The gun on a toy turret tilts by walking a driven pinion round a fixed toothed part, which is yours. The same side of the gun also needs its pivot there. Distances run outward from the gun's centre plane, along the tilt axis.

- **Pinion:** 12 teeth, module 0.5, shift +0.2, acetal, 31 mm from the axis, teeth from 14.3 to 19.3, on a 7.6 mm shank that ends at 14.3. It sweeps from 4.5 degrees above straight forward to 23.5 below.
- **Gear case:** ends at 13.9.
- **Gun shell:** inside face at 21, with an 11.2 mm hole out to 24.
- **Yoke arm:** a hexagonal socket, 7.14 across flats, from 24.4 to 29.2, corners fore and aft, with a 3.2 mm hole behind it.

A slip clutch limits the pinion to 40 N mm. The gun weighs 0.4 kg. 30,000 a year.

I make teeth, pivot and key one moulding, so that the key is the only joint between the teeth and the yoke. PA6 suits both the acetal pinion and a slow plain bearing.

Centres of 31 mm with 12 teeth give a full circle of 112. The 28 degree sweep needs about nine teeth. Fourteen cover 42 degrees between the first and last, so two are spare at each end. They lie between 14.6 and 18.4 mm, inside the pinion's width and 0.7 mm clear of the case. The pinion's shank is nearer, at 0.3 mm; the gun's side play can just close that gap, and the two then rub, acetal on PA6.

An 11 mm journal passes through the gun shell, and a 15 mm shoulder behind it keeps 0.3 mm from the shell's inside. A hexagon, 7 mm across flats, locks into the yoke. At the clutch's limit it holds 40 × 112/12 = 370 N mm. A 2.3 mm pilot takes a tapping screw through the yoke. The socket is 0.14 mm wider than the key, which leaves the key free to turn 2 degrees either way; within that, only the screw's clamp holds the aim.

The hub is cored and the web is pocketed to about 2 mm, against sinking. A plain three-cornered pocket would cover only a quarter of the web and leave 3.8 mm on both sides of it. So the pocket runs right up to the hub, whose own wall is 2.7 mm, and only 2 mm walls stand along the web's edges and the roots of the teeth.

The mould parts at the web's outer face, and the 15 mm shoulder narrows both ways from there. Over the web, from 18.4 to 20.7 mm, it goes from 15.1 to 15 mm. A single taper toward the case would catch the mould there by 0.04 mm a side.

CAD program (CadQuery, mm):

```python
"""Pitch sector. Z runs outward from the gun's centre plane. +X points to the first tooth, 30 degrees below straight forward; the others follow upward."""

from math import acos, atan2, cos, degrees, pi, radians, sin, tan
import cadquery as cq

DRAFT = 1.0
WALL = 2.0
LARGE_PILOT = 2.3
MODULE, SHIFT, BACKLASH = 0.5, 0.2, 0.06
YOKE_IN = 24.4
TRUNNION_D, TRUNNION_HEX, TRUNNION_TOP = 11, 7, 29.2
GUN_SIDE = 23
PITCH_Z = 112


def polar(r, angle):
    return (r * cos(radians(angle)), r * sin(radians(angle)))


def heading(a, b):
    return degrees(atan2(b[1] - a[1], b[0] - a[0]))


def inset(points, by):
    """The counterclockwise polygon with its sides moved inward."""
    count, moved = len(points), []
    for k, (x, y) in enumerate(points):
        n = polar(1, heading(points[k - 1], (x, y)) + 90)
        m = polar(1, heading((x, y), points[(k + 1) % count]) + 90)
        cross = n[0] * m[1] - n[1] * m[0]
        moved.append((x + by * (m[1] - n[1]) / cross, y + by * (n[0] - m[0]) / cross))
    return moved


def outline(points, z, r):
    """A polygon at height z; the dict r rounds the corners that it names by their number."""
    wire = cq.Wire.makePolygon([cq.Vector(x, y, z) for x, y in points], close=True)
    for k, radius in r.items():
        corner = cq.Vector(*points[k], z)
        nearest = min(wire.Vertices(), key=lambda v: (v.Center() - corner).Length)
        wire = wire.fillet2D(radius, [nearest])
    return wire


def gear(count, z0, z1, shift, teeth):
    """Involute teeth of 20 degrees, the first on +X; only so many, on the root circle."""
    pitch, pressure = MODULE * count / 2, radians(20)
    base, tip, root = pitch * cos(pressure), pitch + MODULE * (1 + shift), pitch - MODULE * (1.25 - shift)
    thick = MODULE * (pi / 2 + 2 * shift * tan(pressure)) - BACKLASH

    def half(r):
        roll = acos(min(base / r, 1))
        return degrees(thick / (2 * pitch) + tan(pressure) - pressure - tan(roll) + roll)

    middle = (root + tip) / 2
    profile = cq.Workplane("XY", origin=(0, 0, z0)).moveTo(*polar(root, -half(root)))
    for k in range(teeth):
        at, following = 360 * k / count, 360 * (k + 1) / count if k < teeth - 1 else 360
        profile = (
            profile.threePointArc(polar(middle, at - half(middle)), polar(tip, at - half(tip)))
            .lineTo(*polar(tip, at + half(tip)))
            .threePointArc(polar(middle, at + half(middle)), polar(root, at + half(root)))
            .threePointArc(polar(root, (at + following) / 2), polar(root, following - half(root)))
        )
    return profile.close().extrude(z1 - z0)


TRUNNION_FLANGE = GUN_SIDE - WALL - 0.3


def trunnion(foot, parting, clock=0):
    """The journal that the gun turns on, and the hexagon that keys it into a yoke arm. The shoulder narrows both ways from the mould's parting."""
    lean = tan(radians(DRAFT))
    shoulder = 15 / 2 + (TRUNNION_FLANGE - parting) * lean
    journal = (
        cq.Workplane("XZ")
        .polyline([
            (0, foot),
            (shoulder - (parting - foot) * lean, foot),
            (shoulder, parting),
            (15 / 2, TRUNNION_FLANGE),
            (TRUNNION_D / 2, TRUNNION_FLANGE),
            (TRUNNION_D / 2, YOKE_IN),
            (0, YOKE_IN),
        ])
        .close()
        .revolve(360, (0, 0, 0), (0, 1, 0))
    )
    key = (
        cq.Workplane("XY", origin=(0, 0, YOKE_IN))
        .transformed(rotate=(0, 0, clock))
        .polygon(6, TRUNNION_HEX / cos(pi / 6))
        .extrude(TRUNNION_TOP - YOKE_IN, taper=0.5)
    )
    return journal.union(key)


PITCH_FACE, PITCH_TEETH = (14.6, 18.4), 14
PITCH_FIRST = 150  # degrees from straight back, by way of straight down, to the first tooth

span, r = (PITCH_TEETH - 1) * 360 / PITCH_Z, MODULE * PITCH_Z / 2
foot = PITCH_FACE[0]
web = (
    cq.Workplane("XY", origin=(0, 0, foot))
    .polyline([polar(6, -90), polar(r + 6, -2), polar(r + 6, span + 2), polar(6, span + 90)])
    .close()
    .extrude(PITCH_FACE[1] - foot)
)
sector = gear(PITCH_Z, *PITCH_FACE, -SHIFT, PITCH_TEETH).intersect(web)

rim = r - MODULE * (1.25 + SHIFT) - WALL  # leaves a wall inside the roots of the teeth
web_room = [polar(6 - WALL, -90), *[polar(rim, (span + 2) * k / 6 - 1) for k in range(7)], polar(6 - WALL, span + 90)]
lean = 1.8 * tan(radians(DRAFT))
pocket = cq.Solid.makeLoft(
    [
        outline(web_room, foot, {1: 1, 7: 1}),
        outline(inset(web_room, lean), foot + 1.8, {1: 1 - lean, 7: 1 - lean}),
    ],
    True,
)
sector = sector.cut(cq.Workplane(obj=pocket))  # the hub then fills its inner end
sector = sector.union(trunnion(*PITCH_FACE, -PITCH_FIRST))

# the stepped bore, narrowing from the foot, and the pilot through the hexagon
step, floor = TRUNNION_FLANGE - WALL, TRUNNION_FLANGE + 0.6
slope = tan(radians(DRAFT))
bore = (
    cq.Workplane("XZ")
    .polyline([
        (0, foot),
        (9.6 / 2, foot),
        (9.6 / 2 - (step - foot) * slope, step),
        (7.4 / 2 - (step - foot) * slope, step),
        (7.4 / 2 - (floor - foot) * slope, floor),
        (LARGE_PILOT / 2, floor),
        (LARGE_PILOT / 2, TRUNNION_TOP),
        (0, TRUNNION_TOP),
    ])
    .close()
    .revolve(360, (0, 0, 0), (0, 1, 0))
)

result = sector.cut(bore)
```
